One metal piece is to be both the axle of a turning head and the screw that holds it. Its upper end is fixed in a plastic hand knob, and its lower end screws into a brass M8 insert, 12.7 mm deep, whose face is 11.1 mm across.

Take the insert's face as datum. Hub and bearings above it are 23.95 mm long, with a running bore of about 10.23 mm. The knob's underside must stay 0.2 to 0.5 mm above them, however hard it is tightened. Inside the knob there is room 17 mm across for another 9 mm up.

The user tightens it to 0.6 N·m. A hand on the head's edge, 50 N at 76 mm from the axis, bends it with up to 3.8 N·m. Damp, ethanol and bleach reach it. Quantity: 20,000 a year.

The end play must not depend on the user, so the length is set by a steel shoulder. The 10 mm journal stands 24.3 mm clear of the insert and leaves 0.35 mm over the 23.95 mm pack. Tightening to 0.6 N·m presses the shoulder on the brass with about 375 N over 28 mm², or 13 N/mm², and the plastic knob carries none of it.

The weakest section is the 6.3 mm undercut below the shoulder, which lets the shoulder seat fully. If it took all 3.8 N·m alone, it would see about 155 N/mm², which A4 stainless bears.

At 20,000 a year it is cold headed from A4 stainless, with the M8 thread and undercut rolled, and left unplated. The hexagon head is 12 mm across flats and 4.5 mm high, small enough to upset from this shank, and it locks the stud in the knob. Another 3 mm of shank lies inside the plastic. The tip is pointed to find the insert.

The bleach in the brief decides the steel. Zinc-plated C10C does not meet it: bleach eats the zinc, and the journal then rusts in its bearings. A4 has no plating to lose, and its molybdenum helps it to resist pitting. Even in its softest class, A4-50, it yields at 210 N/mm², above the 155 N/mm² in the undercut.

The model, in FreeCAD:

```python
"""Knob stud, of unplated A4 stainless to resist bleach. Hexagon head on z = 0; below it the carousel's journal, whose shoulder lands on the insert, an undercut and the thread."""

import math

import FreeCAD as App
import Part
from FreeCAD import Vector

THREAD, PITCH, ENGAGED = 8, 1.25, 10  # ISO metric M8
STUD_AF = 12
STUD_HEAD = 4.5
STUD_SUNK = 3
RUN_OUT = 2
UNDERCUT_D = 6.3
JOURNAL_D = 10
JOURNAL_L = 24.3
SHANK_L = STUD_SUNK + JOURNAL_L
DOWN = Vector(0, 0, -1)

corner_r = STUD_AF / 2 / math.cos(math.pi / 6)
corners = [
    Vector(corner_r * math.cos(i * math.pi / 3), corner_r * math.sin(i * math.pi / 3), 0)
    for i in range(6)
]
hexagon = Part.Face(Part.makePolygon(corners + corners[:1]))
head = hexagon.extrude(Vector(0, 0, STUD_HEAD))

journal = Part.makeCylinder(JOURNAL_D / 2, SHANK_L, Vector(0, 0, 0), DOWN)
undercut = Part.makeCylinder(UNDERCUT_D / 2, RUN_OUT, Vector(0, 0, -SHANK_L), DOWN)
thread = Part.makeCylinder(THREAD / 2, ENGAGED - RUN_OUT, Vector(0, 0, -SHANK_L - RUN_OUT), DOWN)
stud = head.multiFuse([journal, undercut, thread]).removeSplitter()

tip = min(stud.Edges, key=lambda e: e.CenterOfMass.z)
result = stud.makeChamfer(PITCH, [tip])
Part.show(result)
```
